- A see-through splash guard across the top of a cytometer's sample bay. The user watches the tube rise behind it.
- Frame: x rearward, y left, z up from the bench, in mm.
- It hangs on a plastic rim, z 258.5 to 271, whose outer face runs along x = -198 and y = -273, joined by an arc of 159 radius.
- In front of the rim is the housing's inside face, 3 mm away, down to z = 260. Below that the guard is in view.
- The bay's side walls begin at x = -11.5 and, on the other side, y = -86.5.
- Behind it a tube of up to 17 mm rises on the vertical axis x = -123, y = -198; leave it 10 mm.
- The guard should reach down to z = 220 or lower.
- Loads: wiping, and a knock from a hand.
- Quantity: 500 a year.

It must be clear and follow a wide arc with a change of slope, so I mould it in clear polycarbonate. A bent sheet would not form the sloped lower edge around the arc. Moulded acrylic would be harder to scratch, but it crazes when it is wiped with alcohol, as laboratories do after a splash. Polycarbonate stands that in the same shape and wall; it should be wiped with a soft cloth.

The wall is 2.5 mm. In the 3 mm slot between rim and housing that leaves 0.1 mm for adhesive behind and about 0.4 mm in front. The bond is 12.5 mm high and runs the length of the guard; the housing hides all but its lowest 1.5 mm, and the sprue mark as well.

From z = 271 the guard drops almost straight to 231, with 0.6° of draft. It then turns inward by about 14 mm down to its edge at z = 213. The sloped part stiffens the free edge. At the bottom its inside is 26 mm from the tube's axis, so a 17 mm tube has 17.5 mm to spare.

The ends stop at x = -14 and y = -89, just short of the bay's walls.

Both corners of the lower edge are rounded to 1 mm. Left sharp, the inner one would have only 51°, and a hand drawn out of the bay could catch on it. The edge is 3.25 mm wide before it is rounded, and the two rounds take 2.6 mm of that.

The model, in build123d:

```python
"""Guard, moulded in clear polycarbonate."""

import math
from functools import cache
from build123d import *

WIDTH = 580
DEPTH = 430
FRONT = -DEPTH / 2
REAR = DEPTH / 2
RIGHT = -WIDTH / 2
THIN_WALL = 2.5
DRAFT = math.tan(math.radians(0.6))  # mould draft of the upright faces
BROW_RADIUS = 165
BROW_SETBACK = 11
GUARD_Z, GUARD_KNEE, GUARD_TOP, GUARD_SETBACK, GUARD_LIP, GUARD_END_X = 213, 231, 271, 3.3, 18, -14
GUARD_EDGE = 1  # rounds the lower edge, which hands pass
UP = (0, 0, 1)
CUT, KEEP = Mode.SUBTRACT, Mode.INTERSECT
FAR = 400  # well beyond the guard


def across(corner):
    """The twin of a plan point on the other side of the bay's diagonal."""
    return (corner[1] - RIGHT + FRONT, corner[0] - FRONT + RIGHT, *corner[2:])


def rectangle(x, y, radius=0):
    return [(x[0], y[0], radius), (x[1], y[0], radius), (x[1], y[1], radius), (x[0], y[1], radius)]


def inset(corners, by):
    """Anticlockwise corners (x, y, radius) moved inward; the arcs keep their centres."""
    moved = []
    for before, corner, after in zip(corners[-1:] + corners, corners, corners[1:] + corners[:1]):
        way_in = (Vector(corner[:2]) - Vector(before[:2])).normalized()
        way_out = (Vector(after[:2]) - Vector(corner[:2])).normalized()
        shift = Vector(UP).cross(way_in + way_out) * (by / (1 + way_in.dot(way_out)))
        radius = corner[2] if len(corner) > 2 else 0
        moved.append((corner[0] + shift.X, corner[1] + shift.Y, radius and radius - by * math.copysign(1, way_in.cross(way_out).Z)))
    return moved


def outline(corners, plane=Plane.XY):
    """A sketch through corners (x, y) or (x, y, radius)."""
    with BuildSketch(plane) as sketch:
        Polygon(*[c[:2] for c in corners], align=None)
        for x, y, radius in (c for c in corners if len(c) > 2 and c[2]):
            fillet(sketch.vertices().sort_by_distance((x, y))[0], radius)
    return sketch.sketch


def prism(corners, heights, mode=Mode.ADD, plane=Plane.XY):
    extrude(outline(corners, plane.offset(heights[0])), heights[1] - heights[0], dir=plane.z_dir, mode=mode)


def taper(corners, start, end, mode=Mode.ADD, plane=Plane.XY):
    """A drafted extrusion between two stations (height, inset)."""
    with BuildPart() as drafted:
        prism(inset(corners, start[1]), (0, end[0] - start[0]))
        sides = [face for face in drafted.faces() if abs(face.normal_at().Z) < 0.5]
        draft(sides, Plane.XY, math.degrees(math.atan2(end[1] - start[1], end[0] - start[0])))
    add(plane.offset(start[0]).location * drafted.part, mode=mode)


BROW_Y = RIGHT + BROW_SETBACK
BROW_CORNER = (FRONT + BROW_SETBACK, BROW_Y, BROW_RADIUS)
BROW_PLAN = [BROW_CORNER, (REAR, BROW_Y), (REAR, across((REAR, 0))[1]), across((REAR, BROW_Y))]


def guard_station(z, by=0):
    return (z, GUARD_SETBACK + by + (GUARD_TOP - z) * DRAFT)


@cache
def guard_body(wall=0):
    with BuildPart() as body:
        taper(BROW_PLAN, (GUARD_Z, GUARD_LIP + 1.3 * wall), guard_station(GUARD_KNEE + wall / 3, wall))
        taper(BROW_PLAN, guard_station(GUARD_KNEE + wall / 3, wall), guard_station(GUARD_TOP, wall))
    return body.part


with BuildPart() as guard:
    add(guard_body())
    add(guard_body(THIN_WALL), mode=CUT)
    taper(rectangle((-FAR, GUARD_END_X), (-FAR, across((GUARD_END_X, 0))[1])),
          (GUARD_Z, 0), (GUARD_TOP, (GUARD_TOP - GUARD_Z) * DRAFT), mode=KEEP)
    # both long corners of the lower edge, without the short ones at the guard's ends
    fillet([edge for edge in guard.edges().group_by(Axis.Z)[0] if edge.length > 2 * THIN_WALL], GUARD_EDGE)

result = guard.part
```
